This is the visible waist of a restaurant robot, between a plastic skirt and a plastic chest. Heights are from the floor, angles from the robot's left, with its back at 90°.

- Skirt: shoulder at 244, with a spigot of 204 radius rising from it to 262.
- Chest: its lower edge hangs at 565, with an inside radius of 209.
- A flat ring is welded inside, from 262 to 265, and screws the waist down.
- Front: two sensor cans, 10 across, look out at heights of 310 and 334 on the middle line, their ends flush with the surface.
- Back: hands must reach decks at 259 and 392. A curved cover, 284 high and 76° wide, centred at 402, closes the opening with six M4 screws at 90 ± 35° and at 282, 402 and 522.
- A charging socket with an M16 thread sits at 146°, height 300.
- Loads: knocks and wiping; the robot's frame carries the rest.
- Quantity: 200 a year.

The waist is a plain cylinder that only has to keep its shape, so sheet is enough. Aluminium 5052, 1.5 mm thick, rolls and welds well. All openings are cut by laser in the flat, then the sheet is rolled and its seam welded. No forming tool is needed.

The outside radius is 207 mm. That leaves 1.5 mm round the skirt's spigot and 2 mm inside the chest's edge. The drum runs from 245 to 577 mm: 1 mm above the skirt's shoulder, so that the ring and not the edge takes the seat, and 12 mm up inside the chest, which hides the top edge.

The rear opening spans 64° and 256 mm. The cover overlaps it by 14 mm above and below and by 6° at each side, where six 5.4 mm holes take self-clinching M4 nuts. The sensor holes are 12 mm, 1 mm clear all round each can. The socket's hole is 16.2 mm.

Hands reach in through the rear opening, and the laser leaves its 1.5 mm edges sharp. So they are broken by 0.3 mm all round, on both faces, while the sheet is still flat. The program notes this break, and leaves it out of the solid.

The part in FreeCAD (millimetres):

```python
"""Waist drum."""

import FreeCAD as App
import Part
from FreeCAD import Vector
from math import cos, radians, sin, tan

SIDES = (-1, 1)  # -1: the robot's right, at -x; it drives toward -y
CLINCH_HOLE = {3: 4.2, 4: 5.4}
SKIRT_SHOULDER = 244
WAIST_R = 207
WAIST_WALL = 1.5
WAIST_FOOT = SKIRT_SHOULDER + 1
WAIST_TOP = 577
RANGE_Z, RANGE_PITCH, RANGE_HOLE = 322, 24, 12  # the two holes of the obstacle sensor
HATCH_Z = 402
HATCH_H = 256
HATCH_ANGLE = 64
HATCH_LAP_ANGLE = 6
# edge break of 0.3 all round the rear opening, on both faces, where hands reach in; it is cut in the flat sheet, and left out of the solid
HATCH_SCREWS = [(90 + a * (HATCH_ANGLE + HATCH_LAP_ANGLE) / 2, HATCH_Z + b * (HATCH_H / 2 - 8)) for a in SIDES for b in (-1, 0, 1)]
SOCKET_ANGLE, SOCKET_Z, SOCKET_HOLE = 146, 300, 16.2


def radial(angle, r, z):
    """A place on a drum, looking outward: its point and its direction."""
    c, s = cos(radians(angle)), sin(radians(angle))
    return Vector(r * c, r * s, z), Vector(c, s, 0)


def bore(shape, d, depth, places):
    """Cuts holes from the shape, inward from each place."""
    return shape.cut([Part.makeCylinder(d / 2, depth, point, -outward) for point, outward in places])


def wedge(angle, z, height):
    """A sector about +y, for the hatch's opening."""
    half_width = 2 * WAIST_R * tan(radians(angle / 2))
    low = z - height / 2
    fan = Part.makePolygon([
        Vector(0, 0, low),
        Vector(half_width, 2 * WAIST_R, low),
        Vector(-half_width, 2 * WAIST_R, low),
        Vector(0, 0, low),
    ])
    return Part.Face(fan).extrude(Vector(0, 0, height))


height = WAIST_TOP - WAIST_FOOT
foot = Vector(0, 0, WAIST_FOOT)
drum = Part.makeCylinder(WAIST_R, height, foot).cut(Part.makeCylinder(WAIST_R - WAIST_WALL, height, foot))
drum = drum.cut(wedge(HATCH_ANGLE, HATCH_Z, HATCH_H))
drum = bore(drum, RANGE_HOLE, 4, [radial(-90, WAIST_R + 1, RANGE_Z + a * RANGE_PITCH / 2) for a in SIDES])
drum = bore(drum, CLINCH_HOLE[4], 4, [radial(a, WAIST_R + 1, z) for a, z in HATCH_SCREWS])
drum = bore(drum, SOCKET_HOLE, 4, [radial(SOCKET_ANGLE, WAIST_R + 1, SOCKET_Z)])

result = drum
Part.show(result)
```
